Close the underside of a moulded ABS instrument base, 1,500 a year, to keep fingers and splashes off the wiring. Datum: on the bench, below the middle of the unit's anode, x rearward.

The base's bosses end at z = 14 and take seven 3.5 mm screws, at (-222, 0) and at x = -125, 0 and 125 with y = ±105. At that height the inner walls are arcs:
- front: x = -247, radius 843 mm, bulging outward
- sides: y = ±168 at x = -5, radius 1,807 mm, bowed inward
- rear: x = 194, radius 2,704 mm, bowed inward, with corners of 11.5 mm radius

Two cheeks of a pouring lip reach in at the rear, to x = 188 at y = ±39. Rubber feet 10 mm high are stuck below at x = -205 and 165, y = ±152, with a post of the base right above each. They carry the 3.7 kg unit and 40 N of hand load.

Everything this piece meets lies in one plane, so it can be a flat plate. I rout and drill it from 4 mm ABS sheet; a mould of this size would not pay for a plate without ribs or bosses.

The thickness fills the height between the feet and the base's bosses. The load from each foot goes straight into the post above it, so the sheet is squeezed there and hardly bent. ABS also grows with the base as the room warms.

The outline follows the inner walls with 0.8 mm of play. Its corners are rounded to 11.5 mm, which matches the rear corners and suits a router. Two round bites of 14 mm radius clear the cheeks of the pouring lip. The seven holes are 4.2 mm for the 3.5 mm screws, which leaves room for error in the moulding.

The part in CadQuery (millimetres):

```python
"""Bottom cover. Closes the base from below. Drawn with its underside on z = 0, which lies 10 above the bench"""

from math import cos, radians, tan
import cadquery as cq

WALL = 3.5
RIM_Z = 3
FRONT_X = -254
FRONT_R = 850
FRONT_LEAN = 16
WAIST_X, WAIST_Y, SIDE_R, SIDE_LEAN = -5, 175, 1800, 17
REAR_X, REAR_R, REAR_LEAN, REAR_CORNER = 198, 2700, 4, 15
SPOUT_Y = 36.5
TAPPING_CLEAR = 4.2
COVER_Z, COVER_T, COVER_PLAY = 10, 4, 0.8
COVER_NOTCH, COVER_NOTCH_DEEP = 14, 10.5  # round the spout's cheeks
COVER_SCREWS = [(-222, 0), *((x, y) for x in (-125, 0, 125) for y in (-105, 105))]
SIDES = (1, -1)


def slope(angle):
    return tan(radians(angle))


def inset(lean):
    return (WALL + COVER_PLAY) / cos(radians(lean)) + (COVER_Z + COVER_T - RIM_Z) * slope(lean)


blank = (
    cq.Workplane("XY")
    .moveTo((FRONT_X + 2 * REAR_X) / 2, 0)
    .rect(2 * REAR_X - FRONT_X, 400)
    .extrude(COVER_T)
)

result = (
    cq.Workplane("XY")
    .moveTo(FRONT_X + FRONT_R, 0)
    .circle(FRONT_R - inset(FRONT_LEAN))
    .extrude(COVER_T)
    .intersect(blank)
    .moveTo(REAR_X + REAR_R, 0)
    .circle(REAR_R + inset(REAR_LEAN))
    .cutBlind(COVER_T)
    .pushPoints([(WAIST_X, side * (WAIST_Y + SIDE_R)) for side in SIDES])
    .circle(SIDE_R + inset(SIDE_LEAN))
    .cutBlind(COVER_T)
    .edges("|Z")
    .fillet(REAR_CORNER - WALL)
    .pushPoints([(REAR_X + COVER_NOTCH - COVER_NOTCH_DEEP, side * SPOUT_Y) for side in SIDES])
    .circle(COVER_NOTCH)
    .cutBlind(COVER_T)
    .edges("|Z")
    .filter(lambda e: e.Center().x > 0 and abs(e.Center().y) < 2 * SPOUT_Y)
    .fillet(COVER_T)
    .pushPoints(COVER_SCREWS)
    .circle(TAPPING_CLEAR / 2)
    .cutBlind(COVER_T)
)
```
